A loose wedge rocks in the chamber of a suction pool cleaner and shuts two tubes in turn. This part keeps it from sliding out of the chamber's mouth, yet lets the water in. From the wedge's pivot axis: its end sweeps at radius 81.8, about 9.7° each way, and the edge of its free face then stands 10.8 beyond the middle. Roof and floor diverge at 22° each; the chamber is about 52 wide here, and its mouth lies some 93 back at the middle and 90 at the floor. There the housing has a sill 2 mm proud of the floor, and two nibs 103 back, 40 above the middle and 17 apart. On the open side the passage must be about a tenth narrower than a tube's 660 mm2. Owners remove the part with one finger to change the wedge. Chlorinated water, 40,000 a year.

The wedge's end moves on an arc, so the retainer is a curved baffle, 2.5 mm thick, with its inner face at radius 83.7. That leaves the wedge 1.9 mm of end play everywhere in its swing.

The water goes through a window 22 mm wide and 67 high. With the wedge on one seat, about 22 mm of that height is free: some 500 mm2, and with the 1.9 mm gap behind the wedge about 590. This is the narrow passage asked for. Two rails on the back stiffen the baffle beside the window.

It holds without a fastener. A flat foot, 36 mm wide, lies on the chamber's floor and butts on the sill. At the top a 2 mm thick ear springs up behind the two nibs. A narrower tab on the ear gives the finger something to pull down. The ear has to bend and recover, so I injection-mould the part in ASA. It fits the chamber with 0.15 mm of play.

The model, in FreeCAD:

```python
"""Flapper retainer. A baffle that shuts the chamber's mouth and keeps the flapper's nose in its recess. Its foot butts on the head's sill and its sprung ear on two nibs; a finger pulls the ear's tab down and swings it out.
Its window leaves the open side a throat narrower than a tube: the jet's low pressure draws the flapper off the shut seat, which starts the beat."""

import math
import FreeCAD as App
import Part
from FreeCAD import Vector

LEAN, AXIS_Z = 25, 76  # the tubes' angle to the pool's floor, and the height of their middle line over the centre of the cleaner's own foot
WALL = 2.5
DRAFT = 1
PLAY = 0.25  # between moulded pieces that move
MOUTH_X, MOUTH_Z, MOUTH_TILT = 51, 47, 29
PIVOT_U = 124
NOSE_R = 10
SEAT_ANGLE = 22
CHAMBER_W = 58
CHAMBER_L = 115
RECESS_R, RECESS_W, RECESS_TAPER, RECESS_EDGE = 7, 50.4, 0.75, 1
FLAPPER_R = 81.8
RETAINER_PLAY, RETAINER_BACK, RAIL_Y, RAIL_T, RETAINER_FOOT_W, END_PLAY = 0.15, 89, 19, 2, 36, 1.9
WINDOW_W, WINDOW_TOP, WINDOW_LOW = 22, 33, 34
EAR_ANGLE, EAR_L, EAR_W, EAR_T, EAR_TAB_L, EAR_TAB_W = 8, 25, 22, 2, 4, 12


def sin(angle):
    return math.sin(math.radians(angle))


def cos(angle):
    return math.cos(math.radians(angle))


def tan(angle):
    return math.tan(math.radians(angle))


def plane(origin, x_dir, z_dir):
    return App.Placement(origin, App.Rotation(x_dir, z_dir.cross(x_dir), z_dir, "ZXY"))


TUBES = App.Placement(Vector(0, 0, AXIS_Z), App.Rotation(Vector(0, 1, 0), -LEAN))  # x along u, z along v
PIVOT = TUBES * App.Placement(Vector(PIVOT_U, 0, 0), App.Rotation())
MOUTH = plane(Vector(MOUTH_X, 0, MOUTH_Z), Vector(0, 1, 0), Vector(cos(MOUTH_TILT), 0, sin(MOUTH_TILT)))
LOWER_SEAT = plane(Vector(RECESS_R * sin(SEAT_ANGLE), 0, -RECESS_R * cos(SEAT_ANGLE)), Vector(-cos(SEAT_ANGLE), 0, -sin(SEAT_ANGLE)), Vector(-sin(SEAT_ANGLE), 0, cos(SEAT_ANGLE)))  # as seen from the flapper's pivot
BAFFLE_R = FLAPPER_R + END_PLAY + WALL
BAFFLE_ANGLE = SEAT_ANGLE + math.degrees(math.asin((RECESS_R - RETAINER_PLAY) / BAFFLE_R))
EAR = plane(Vector(-BAFFLE_R * cos(BAFFLE_ANGLE), 0, BAFFLE_R * sin(BAFFLE_ANGLE)), Vector(-cos(EAR_ANGLE), 0, sin(EAR_ANGLE)), Vector(-sin(EAR_ANGLE), 0, -cos(EAR_ANGLE)))  # the ear's upper face, likewise


def prism(corners, low, high):
    """A prism along z through corners (a, b)."""
    points = [Vector(a, b, low) for a, b in corners]
    return Part.Face(Part.makePolygon(points + points[:1])).extrude(Vector(0, 0, high - low))


def cylinder(radius):
    """A cylinder about the flapper's pivot, as wide as the chamber."""
    return Part.makeCylinder(radius, CHAMBER_W, Vector(0, -CHAMBER_W / 2, 0), Vector(0, 1, 0))


def chamber_inside(grow):
    """The flapper's room from its pivot toward the mouth, grown on all sides. Roof and floor are the seats; the sides taper both upward and along the tubes."""
    slant = (90 - LEAN) / 2
    taper = plane(Vector(0, 0, 0), Vector(cos(slant), 0, sin(slant)), Vector(-sin(slant), 0, cos(slant)))
    reach, half = 2 * CHAMBER_L, RECESS_W / 2 + grow
    wider = reach * tan(RECESS_TAPER)
    front = (RECESS_R + grow) / cos(SEAT_ANGLE)
    back = front + CHAMBER_L * tan(SEAT_ANGLE)
    side = [Vector(x, -CHAMBER_W, z) for x, z in ((0, front), (-CHAMBER_L, back), (-CHAMBER_L, -back), (0, -front), (0, front))]
    wedge = Part.Face(Part.makePolygon(side)).extrude(Vector(0, 2 * CHAMBER_W, 0))
    sides = prism([(-reach, -half - wider), (reach, wider - half), (reach, half - wider), (-reach, half + wider)], -reach, reach)
    chamber = wedge.common(sides.transformed(taper.toMatrix())).Solids[0]
    # The edges where the chamber's flat sides meet its roof and floor
    long_edges = [e for e in chamber.Edges if e.BoundBox.XLength > CHAMBER_L / 2]
    return chamber.makeFillet(RECESS_EDGE + grow, long_edges)


face_r = BAFFLE_R - WALL

# The foot lies along the lower seat
near, far = FLAPPER_R, CHAMBER_L
foot = prism([(near, -RETAINER_FOOT_W / 2), (far, 1 - RETAINER_FOOT_W / 2), (far, RETAINER_FOOT_W / 2 - 1), (near, RETAINER_FOOT_W / 2)], RETAINER_PLAY, RETAINER_PLAY + WALL)
foot = foot.transformed(LOWER_SEAT.toMatrix())
inside = Part.makeBox(2 * CHAMBER_L, 2 * CHAMBER_L, 2 * CHAMBER_L, Vector(-CHAMBER_L, -CHAMBER_L, PLAY))
foot = foot.common(inside.transformed((PIVOT.inverse() * MOUTH).toMatrix()))

baffle = cylinder(BAFFLE_R).common(chamber_inside(-RETAINER_PLAY))

# The rails narrow toward the back
rails = []
depth = RETAINER_BACK - face_r + NOSE_R
inset = depth * tan(DRAFT)
for side in (-1, 1):
    rail = Part.makeWedge(
        -RAIL_T / 2, 0, -WINDOW_TOP, inset - WINDOW_TOP, inset - RAIL_T / 2,
        RAIL_T / 2, depth, WINDOW_TOP, WINDOW_TOP - inset, RAIL_T / 2 - inset)
    place = App.Placement(Vector(depth - RETAINER_BACK, side * (RAIL_Y + RAIL_T / 2), 0), App.Rotation(Vector(0, 0, 1), 90))
    rails.append(rail.transformed(place.toMatrix()))

corners = [(-0.3, EAR_W / 2), (EAR_L, EAR_W / 2 - 0.5), (EAR_L, EAR_TAB_W / 2), (EAR_L + EAR_TAB_L, EAR_TAB_W / 2 - 0.5)]
ear = prism([*corners, *((u, -y) for u, y in reversed(corners))], 0, EAR_T)
tab_edges = [e for e in ear.Edges if e.CenterOfMass.x > EAR_L + EAR_TAB_L - 0.01 and abs(e.CenterOfMass.z - EAR_T / 2) < 0.01]
ear = ear.makeFillet(2, tab_edges).transformed(EAR.toMatrix())

window = Part.makeBox(RETAINER_BACK, WINDOW_W, WINDOW_TOP + WINDOW_LOW, Vector(-RETAINER_BACK, -WINDOW_W / 2, -WINDOW_LOW))
window = window.makeFillet(4, [e for e in window.Edges if e.BoundBox.XLength > RETAINER_BACK / 2])

retainer = baffle.multiFuse([*rails, ear, foot]).removeSplitter()
retainer = retainer.cut(cylinder(face_r)).cut(window)

result = retainer.removeSplitter()
Part.show(result)
```
